At each end of a linear axis's carriage, a cap must lay the raised 90 x 0.15 mm steel sealing strip flat again and shield it from paper dust; 1,000 caps a year. From the table's end face, the middle plane and the axis's underside, it carries a 12 x 91 mm roller on a 4 mm axle, 44 mm along and 68.45 mm up, pressed by an estimated 1 to 3 N, and beyond that a felt wiper 3 mm thick and 92.6 mm wide that sweeps the strip where it lies, 62 mm up. The cap stands on two tongues of the 142 mm wide table, 11 mm long, 47.5 to 60.5 mm out with tops 71.5 mm up, each with an M3 thread 54 mm out and 6 mm along; fixed covers below reach 63 mm, tooling may pass at 80 mm, and 66 mm beyond the table is free. Two clips on the axle, 7 mm across and 68 mm out, sit just inside the cap's outer walls and keep the axle from sliding out.

A light shell with many small seats suits moulding, and acetal slides well if the strip's edge touches it: the inner ribs stand 92 mm apart beside a 90 mm strip.

The cap is 61 mm long and 13.5 mm high. That keeps it 1 mm above the fixed covers and 2.5 mm under the tooling. Walls are about 2 mm, ribs 1.5 mm, and it is open below with draft, so it leaves a plain two-part mould.

A rib at each end of the roller supports the axle 0.5 mm from the roller, so the axle is not left unsupported over the full width. The axle holes go through outer wall and rib in one line and are drilled afterwards, which saves side cores.

A cross rib forms a 2.7 mm slot at the nose, which grips the 3 mm felt. Two bosses rest on the tongues, with 2 mm of plastic under each screw head, and the heads sink into wells.

The model, in build123d:

```python
"""Carriage cap. Heights count from the axis's underside, widths from the middle plane, and lengths from the carriage's middle: the table's end face is at y = 54."""

import math
from dataclasses import dataclass
from build123d import *

UP = (0, 0, 1)
HANGS = (Align.CENTER, Align.CENTER, Align.MAX)
PITCH = {3: 0.5, 4: 0.7, 5: 0.8, 6: 1}


@dataclass
class Holes:
    """Like holes in the face that looks along `way`. A blind thread's core goes three pitches deeper, or on as a passage."""
    way: tuple
    at: list
    d: float
    depth: float
    kind: str = "drill"  # or tap, ream
    blind: bool = False
    bore: tuple = (0, 0)  # counterbore: diameter, depth
    sink: float = 0
    passage: float = 0  # depth from the face


def pm(half, middle=0):
    return [middle - half, middle + half]


def grid(*axes):
    xs, ys, zs = (a if isinstance(a, list) else [a] for a in axes)
    return [(x, y, z) for x in xs for y in ys for z in zs]


STRIP_Z = 62
CAP_X = 71
CAP_Z = 64
CAP_TOP = 77.5
CAP_R = 2
TABLE_Y = 54
TONGUE_Y = 65
DECK_Z = 71.5
CAP_L, MOULD_WALL, MOULD_RIB, CAP_RIB_X, DRAFT = 61, 2, 1.5, 46, 1
NOSE_Y, ROOF_Z = TABLE_Y + CAP_L - MOULD_WALL, CAP_TOP - MOULD_WALL  # inside the cap
WIPER_SLOT = 2.7
STRIP_T = 0.15
WAVE_H = 12.5
FOOT_Y = 110
WAVE_R = (FOOT_Y ** 2 + WAVE_H ** 2) / (4 * WAVE_H)  # under 100 MPa in the strip, and 1 to 3 N on a roller
ROLLER_D = 12
ROLLER_Y = 98
ROLLER_ARM = WAVE_R - (STRIP_T + ROLLER_D) / 2
ROLLER_Z = STRIP_Z + STRIP_T / 2 + WAVE_R - math.sqrt(ROLLER_ARM ** 2 - (FOOT_Y - ROLLER_Y) ** 2)
ROD_D = 4
CAP_BOLTS = Holes(UP, grid(pm(54), TABLE_Y + 6, CAP_TOP), 3.4, CAP_TOP - DECK_Z, bore=(7.5, 4))
CAP_BORES = [Holes((s, 0, 0), grid(s * CAP_X, ROLLER_Y, ROLLER_Z), ROD_D + 0.1, CAP_X - CAP_RIB_X + 0.5) for s in pm(1)]


def drill(*groups):
    for h in groups:
        with Locations(*[Plane(p, z_dir=h.way) for p in h.at]):
            Cylinder(h.d / 2, h.depth, align=HANGS, mode=Mode.SUBTRACT)
            if h.blind:
                core, more = {"tap": (h.d - PITCH.get(h.d, 0), 3 * PITCH.get(h.d, 0)), "ream": (h.d - 0.2, 1), "drill": (h.d, 0)}[h.kind]
                deep = h.passage or h.depth + more
                Cylinder(core / 2, deep, align=HANGS, mode=Mode.SUBTRACT)
                with Locations((0, 0, -deep)):
                    Cone(0, core / 2, 0.3 * core, align=HANGS, mode=Mode.SUBTRACT)
            if h.bore[0]:
                Cylinder(h.bore[0] / 2, h.bore[1], align=HANGS, mode=Mode.SUBTRACT)
            if h.sink:
                Cone(h.d / 2, h.sink - h.d / 2, h.sink - h.d, mode=Mode.SUBTRACT)


def panel(us, vs, radius=0, mode=Mode.ADD):
    size = abs(us[1] - us[0]), abs(vs[1] - vs[0])
    with Locations((sum(us) / 2, sum(vs) / 2)):
        RectangleRounded(*size, radius, mode=mode) if radius else Rectangle(*size, mode=mode)


def cap_outside():
    """The cap as its mould's cavity forms it, with the wells for its screws."""
    with BuildPart() as cap:
        with BuildSketch(Plane.XY.offset(CAP_Z)):
            panel(pm(CAP_X), (TABLE_Y, TABLE_Y + CAP_L))
        extrude(amount=CAP_TOP - CAP_Z, taper=DRAFT)
        fillet([e for e in cap.edges() if e.center().Z > CAP_Z + 1 and e.center().Y > TABLE_Y + 1], CAP_R)
        with BuildSketch(*[Pos(p) for p in CAP_BOLTS.at]):
            Circle(CAP_BOLTS.bore[0] / 2)
        extrude(amount=-CAP_BOLTS.bore[1], taper=DRAFT, mode=Mode.SUBTRACT)
    return cap.part


axle_holes = CAP_BORES

room = ROOF_Z - CAP_Z
with BuildPart() as cap:
    add(cap_outside())
    with BuildSketch(Plane.XY.offset(CAP_Z)):
        panel(pm(CAP_X - MOULD_WALL), (0, NOSE_Y), 1)
    extrude(amount=room, taper=DRAFT, mode=Mode.SUBTRACT)
    fillet([e for e in cap.edges().filter_by_position(Axis.Z, *pm(0.01, ROOF_Z)) if e.center().Y > TONGUE_Y], 0.6)
    with BuildSketch(Plane.XY.offset(ROOF_Z)):
        for s in pm(1):
            panel((s * CAP_RIB_X, s * (CAP_RIB_X + MOULD_RIB)), (TONGUE_Y + 1, NOSE_Y + 0.5))  # ribs at the roller's ends
        panel(pm(CAP_RIB_X), (NOSE_Y - WIPER_SLOT - MOULD_RIB, NOSE_Y - WIPER_SLOT))  # rib behind the wiper
    extrude(amount=-room, taper=DRAFT / 2)
    with BuildSketch(*[Pos(x, y, ROOF_Z) for x, y, _ in CAP_BOLTS.at]):
        Circle(5.3)
    extrude(amount=DECK_Z - ROOF_Z, taper=DRAFT)
    add(cap_outside(), mode=Mode.INTERSECT)
    drill(Holes(UP, CAP_BOLTS.at, CAP_BOLTS.d, CAP_BOLTS.depth), *axle_holes)

result = cap.part
```
